Front end cap of a removable power capsule that works at 350 m, under 35 bar of sea water.

Interfaces, in mm from the capsule's axis and the end face of its tube:
- Tube: outside 130, bore 118, with a smooth sealing land to 19 deep and a 20° lead-in. Six M3 threads on a 124 circle.
- Electrical connector on the outer face, at the centre: spigot 20 in diameter with its own face seal, and two M4 screws at x ±21, 8 above the axis.
- Guide rail under the capsule: one M4 screw, radial, 7 ahead of the tube's end.
- Inside: an M4 earth screw, and a leak probe of 4.5 diameter at the lowest point.

The capsule slides through a hole of 130.8, so nothing but the rail may stand out beyond the tube. It must be possible to open and reseal it. 300 a year.

The cap is round, needs sealing surfaces and carries 35 bar, so I turn it from 6061-T6, then drill, tap and hard anodise it. That coat insulates, so the earth screw's thread and seat are masked and stay bare, and so do the flange's rim and the tube's end where they meet; otherwise the screw earths neither cap nor tube. That joint lies outside the O-rings, so it is greased at each closing, and the vehicle's zinc anodes protect it through the same earth.

The flange is 130 mm wide, flush with the tube, and 14 mm thick. As a plate held at its rim it sees 1.24 × 3.5 × (62/14)² = 85 MPa. The connector's hole roughly doubles that beside it, to 170 MPa, against a yield of 276 MPa. The thickness also leaves over 3 mm of metal behind the blind M4 threads, so none of them opens a leak.

An 18 mm spigot carries two O-rings of 3 mm cord in grooves 2.5 mm deep, a squeeze of one sixth. The sea pushes the cap onto the tube, so the six M3 screws only hold it in air. The spigot's wall is 6 mm, which gives the leak probe a seat at the bottom.

The rail's screw enters the flange's edge at mid-thickness.

The model, in FreeCAD:

```python
"""Capsule plug cap."""

import math
import FreeCAD as App
import Part
from FreeCAD import Vector

Y = Vector(0, 1, 0)
Z = Vector(0, 0, 1)
PITCH = {2: 0.4, 2.5: 0.45, 3: 0.5, 4: 0.7, 5: 0.8, 6: 1, 8: 1.25}
CLEAR = {2: 2.4, 2.5: 2.9, 3: 3.4, 4: 4.5, 5: 5.5, 6: 6.6, 8: 9}
LEAD_IN = 0.5


def sin(degrees):
    return math.sin(math.radians(degrees))


def cos(degrees):
    return math.cos(math.radians(degrees))


def tan(degrees):
    return math.tan(math.radians(degrees))


def ring_of(radius, count, first=0):
    return [(radius * cos(first + 360 * k / count), radius * sin(first + 360 * k / count)) for k in range(count)]


# 130 x 260 over its caps; its tube buckles above 85 bar
CAPSULE_R = 65
CAPSULE_BORE = 59
CAPSULE_FLANGE = 14
CAPSULE_SCREW = 3
CAPSULE_CIRCLE = 62
SPIGOT = 18
SPIGOT_WALL = 6
GROOVES, GROOVE_W, GROOVE_DEPTH = (5, 12.5), 4.15, 2.5
DOCK_D = 20
DOCK_EARS = [(21, 8), (-21, 8)]
CAP_EARTH = (28, 20)


def spin(profile):
    """Revolves a profile of (radius, z) about z."""
    points = [Vector(r, 0, z) for r, z in profile]
    return Part.Face(Part.makePolygon(points + points[:1])).revolve(Vector(0, 0, 0), Z, 360)


def drilled(at, along, d, depth):
    return Part.makeCylinder(d / 2, depth, at, along)


def tapped(at, along, m, length):
    """A blind tapped hole, drilled three pitches deeper than its thread."""
    pitch = PITCH[m]
    d = round(m - pitch + 0.01, 1) if m > 3 else m - pitch
    depth = length + 3 * pitch
    thread = Part.makeCylinder(m / 2, length, at, along)
    core = Part.makeCylinder(d / 2, depth, at, along)
    tip = Part.makeCone(d / 2, 0, d / 2 * tan(31), at + along * depth, along)
    return thread.multiFuse([core, tip]).removeSplitter()


def spigot_profile():
    land, root = CAPSULE_BORE - 0.04, CAPSULE_BORE - GROOVE_DEPTH  # H8/f7; the cord is squeezed by a sixth
    inner = CAPSULE_BORE - SPIGOT_WALL
    grooves = [p for z in reversed(GROOVES) for p in ((land, -z - GROOVE_W / 2), (root, -z - GROOVE_W / 2), (root, -z + GROOVE_W / 2), (land, -z + GROOVE_W / 2))]
    return [
        (inner, 0),
        (inner, -SPIGOT + LEAD_IN),
        (inner + LEAD_IN, -SPIGOT),
        (land - 1, -SPIGOT),
        (land, -SPIGOT + 1),
        *grooves,
        (land, 0),
    ]


def cap_profile(radius):
    return [
        (0, 0),
        *spigot_profile(),
        (radius - LEAD_IN, 0),
        (radius, LEAD_IN),
        (radius, CAPSULE_FLANGE - 1),
        (radius - 1, CAPSULE_FLANGE),
        (0, CAPSULE_FLANGE),
    ]


def rim_holes():
    return [drilled(Vector(x, y, CAPSULE_FLANGE), -Z, CLEAR[CAPSULE_SCREW], CAPSULE_FLANGE) for x, y in ring_of(CAPSULE_CIRCLE, 6)]


def inner_taps(spots):
    return [tapped(Vector(x, -y, 0), Z, 4, 7.5) for x, y in spots]


def dock_holes():
    return [
        drilled(Vector(0, 0, CAPSULE_FLANGE), -Z, DOCK_D, CAPSULE_FLANGE),
        *[tapped(Vector(x, y, CAPSULE_FLANGE), -Z, 4, 7.5) for x, y in DOCK_EARS],
        *inner_taps([CAP_EARTH]),
    ]


def rail_hole(down):
    """For the key rail's screw; down: the way of the cap's y."""
    return tapped(Vector(0, down * CAPSULE_R, CAPSULE_FLANGE / 2), Y * -down, 4, 8.5)


def plug_cap_holes():
    return [*rim_holes(), *dock_holes(), rail_hole(-1)]


profile = cap_profile(CAPSULE_R)
holes = plug_cap_holes()

piece = spin(profile)
for hole in holes:
    piece = piece.cut(hole)

result = piece.removeSplitter()
Part.show(result)
```
